Four small blades swing under this disc at 2,850 rpm. It carries them, slides over the cut grass and shields the motor's seal from clippings.

Take the blades' underside as z = 0, z up. The pivots lie on a 66 mm radius, 90° apart. Each blade is 1 mm thick and hangs on an M4 shoulder screw from below, whose 6 mm shoulder is 1.3 mm long. Every blade pulls outward with 27 N, and more when it strikes a stone; the screws are changed often. The drive hub has its face at z 10, a 12 mm pilot 3 mm long below it, and three M4 threads on a 26 mm circle. A fixed ring, 82 mm across, has its underside at z 19.8. The floor above is never nearer than z 24, and has a 108 mm opening round the ring.

The blade tips reach 90 mm radius and must stick out. 20,000 a year.

At this speed the rim's own stress is under 1 MPa, so a moulding in PA6-GF30 does the work of a metal disc and does not rust.

The centre lies at z 7 to 10 and the outer part dips to z 2, so the hub's screw heads stay above the surface that slides on the grass. The rim is 78 mm in radius: the blades stand out 12 mm, and fold back to about the rim when they hit something. It is turned up to z 10, which stiffens the disc together with four ribs.

Plastic threads would not last through blade changes. Each pivot has a 5.6 mm hole for a headed M4 insert, set in from above, so the screw pulls the insert's head down onto its boss. The boss ends at z 1.3, where the shoulder stops, and leaves the blade 0.3 mm of play.

A thin lip rises to z 21 round the fixed ring and overlaps it, to throw clippings outward.

The model, in CadQuery:

```python
"""Cutting disc. z = 0 is the blades' plane."""

import cadquery as cq

CASE_CLEAR = 4.5
CUP_Z = 24
HUB_PCD = 26
HUB_Z = 10
DISC_R = 78
BLADE_PIVOT_R = 66
BLADE_T = 1
BLADE_PLAY = 0.3
INSERT_HOLE = 5.6
INSERT_LENGTH = 7.9

HUB_PILOT = (12, 3)

low, seat = 2, BLADE_T + BLADE_PLAY


def plane_at(z):
    return cq.Workplane("XY", origin=(0, 0, z))


disc = (
    cq.Workplane("XZ")
    .polyline([
        (HUB_PILOT[0] / 2 + 0.05, HUB_Z), (HUB_PILOT[0] / 2 + 0.05, HUB_Z - 3), (44, HUB_Z - 3), (56, low),
        (DISC_R - 1.5, low), (DISC_R, low + 1.5), (DISC_R + 0.2, HUB_Z), (DISC_R - 2.3, HUB_Z),
        (DISC_R - 2.6, low + 3), (56.6, low + 3), (45.2, HUB_Z - 0.3), (44.8, CUP_Z - 3), (43.2, CUP_Z - 3), (42.9, HUB_Z),
    ])
    .close()
    .revolve(360, (0, 0, 0), (0, 1, 0))
)

ribs = plane_at(low + 2.8).polarArray(63, 45, 360, 4).rect(27, 2).extrude(HUB_Z - 1 - (low + 2.8), taper=1)
seats = plane_at(seat).polarArray(BLADE_PIVOT_R, 0, 360, 4).circle(12.5 / 2).extrude(low + 1 - seat, taper=-20)
bosses = plane_at(low + 2).polarArray(BLADE_PIVOT_R, 0, 360, 4).circle(12.5 / 2).extrude(seat + INSERT_LENGTH - (low + 2), taper=1)
disc = disc.union(ribs).union(seats).union(bosses)

# for a headed heat-set insert M4, set in from above so that its head holds the blade
inserts = plane_at(seat).polarArray(BLADE_PIVOT_R, 0, 360, 4).circle(INSERT_HOLE / 2).extrude(HUB_Z - seat)
hub_screws = plane_at(HUB_Z - 3).polarArray(HUB_PCD / 2, 30, 360, 3).circle(CASE_CLEAR / 2).extrude(3)

result = disc.cut(inserts).cut(hub_screws)
```
